Under a floor robot, a sprung wheel arm hangs in an open bay. This part closes the rear of the bay and keeps the arm in. Datum: robot's mid-length, arm's mid-plane, underside of the belly; x rearward, z up, in mm.

- The arm turns on 4.6 mm trunnions at x 50, z 4, which lie from y 9.2 to 12.8 on each side in slots open below. Keep them in.
- The arm's case is 18.3 wide and reaches back to x 55. Its flat underside lies at z 0.6.
- Let the case swing down by 6.2° at the front, then stop it. With the robot lifted, the stop takes about 6 N at x 30.
- The bay ends at x 58.6. Bosses with 2.1 pilots stand at (42, ±16.5).
- The tyre reaches back to x 26.
- The floor is at z −10; stay 4 above it.

Needed: 400,000 a year. It must come off for service.

The case has to sink below the belly before it stops, so a flat plate won't do. The cover is a trough, open at the front, with its floor 1.6 mm below the belly. The case's underside is 3.4 mm below the pivot. Swung down by 6.2 degrees, it meets the trough's front edge at x 30, 20 mm ahead of the pivot. The edge thus serves as the stop, with no added part.

The trough is 19.5 mm wide inside, which leaves 0.6 mm on each side of the case. Its underside stays 6.8 mm above the floor.

Two short posts stand 1.6 mm high under the trunnions, 0.1 mm clear of them. They close the slots without pinching.

It is moulded in ABS with 1.6 mm walls and no undercuts, so a plain two-plate mould makes it. Two ears take screws. The cover is the same left and right of its middle, so one mould serves both arms.

The model, in build123d:

```python
"""Wheel cover. A trough under the gearbox's rear: its posts keep the trunnions in their slots, and its front edge is the arm's lower stop."""

from build123d import *

ADD = Mode.ADD
CUT = Mode.SUBTRACT
LEFT, RIGHT = -1, 1
SIDES = (LEFT, RIGHT)
THIN = 1.6
DRAFT = 0.6
CLEAR_D = 3
BELLY_Z = 10
AXLE_X = 5
WHEEL_D = 42
AXLE_Z = WHEEL_D / 2
MOTOR_FLATS = 15.1
CASE_WALL = 1.5
CRADLE_DEPTH = MOTOR_FLATS / 2 + 0.1
CASE_DEPTH = CRADLE_DEPTH + CASE_WALL
TRUNNION_U = 45
TRUNNION_V = -7
TRUNNION_D = 4.6
TRUNNION_L = 3.6
ARM_X, ARM_Z = AXLE_X + TRUNNION_U, AXLE_Z + TRUNNION_V
WHEEL_COVER_X0, WHEEL_COVER_X1, WHEEL_COVER_EAR = 30, 60.5, (42, 16.5)


def both(*points):
    """The points, on the left and on the right side."""
    return [(x, side * y) for x, y in points for side in SIDES]


def rects(points, length, width, radius=0, angle=0):
    with BuildSketch() as sketch, Locations(*points):
        if radius:
            RectangleRounded(length, width, radius, rotation=angle)
        else:
            Rectangle(length, width, rotation=angle)
    return sketch.sketch


def span(x0, x1, width, radius=0, y=0):
    """A rectangle from x0 to x1: on the centre line, or one at y on each side."""
    middle = (x0 + x1) / 2
    return rects(both((middle, y)) if y else [(middle, 0)], x1 - x0, width, radius)


def discs(points, diameter):
    with BuildSketch() as sketch, Locations(*points):
        Circle(diameter / 2)
    return sketch.sketch


def level(part, z):
    """The edges that lie at the height z."""
    return ShapeList(edge for edge in part.edges() if all(abs((edge @ along).Z - z) < 0.001 for along in (0, 0.5, 1)))


def drafted(sketch, z0, z1, draft=DRAFT, end=0):
    """Prisms of a sketch from z0 to z1, which narrow toward z1 by the draft; end is the radius of their edges there."""
    prisms, way = [], Vector(0, 0, z1 - z0)
    for face in sketch.faces():
        prism = Solid.extrude(face.moved(Location((0, 0, z0))), way)
        if draft:
            walls = [wall for wall in prism.faces() if wall.bounding_box().size.Z > abs(z1 - z0) / 2]
            prism = prism.draft(walls, Plane((0, 0, z0), z_dir=way), draft)
        if end:
            prism = prism.fillet(end, level(prism, z1))
        prisms.append(prism)
    return prisms


def pad(sketch, z0, z1, mode=ADD, draft=DRAFT, end=0):
    """Extrudes a sketch from z0 to z1 with draft."""
    add(drafted(sketch, z0, z1, draft, end), mode=mode)


def pocket(sketch, z0, z1, draft=DRAFT, end=0):
    pad(sketch, z0, z1, CUT, draft, end)


def holes(points, diameter, z0, z1):
    pocket(discs(points, diameter), z0, z1, 0)


def wheel_cover_trough():
    return drafted(span(WHEEL_COVER_X0 - 1, WHEEL_COVER_X1 - THIN, 2 * (CASE_DEPTH + 0.6)), 0, -THIN)


x, y = WHEEL_COVER_EAR
with BuildPart() as cover:
    pad(span(WHEEL_COVER_X0, WHEEL_COVER_X1, 2 * (CASE_DEPTH + 0.6 + THIN)), -0.5, -2 * THIN, draft=0)
    pad(span(WHEEL_COVER_X0, WHEEL_COVER_X1, 2 * (CASE_DEPTH + TRUNNION_L + 1.5), 2), 0, -THIN, draft=0)
    pad(rects([(x, 0)], 10, 2 * y + 8, 3.9), 0, -THIN)
    pad(rects(both((ARM_X, CASE_DEPTH + TRUNNION_L / 2 + 0.4)), TRUNNION_D - 0.3, TRUNNION_L - 1), 0, ARM_Z - TRUNNION_D / 2 - 0.1 - BELLY_Z, draft=4)
    add(wheel_cover_trough(), mode=CUT)
    holes(both(WHEEL_COVER_EAR), CLEAR_D, -THIN, 0)

result = cover.part
```
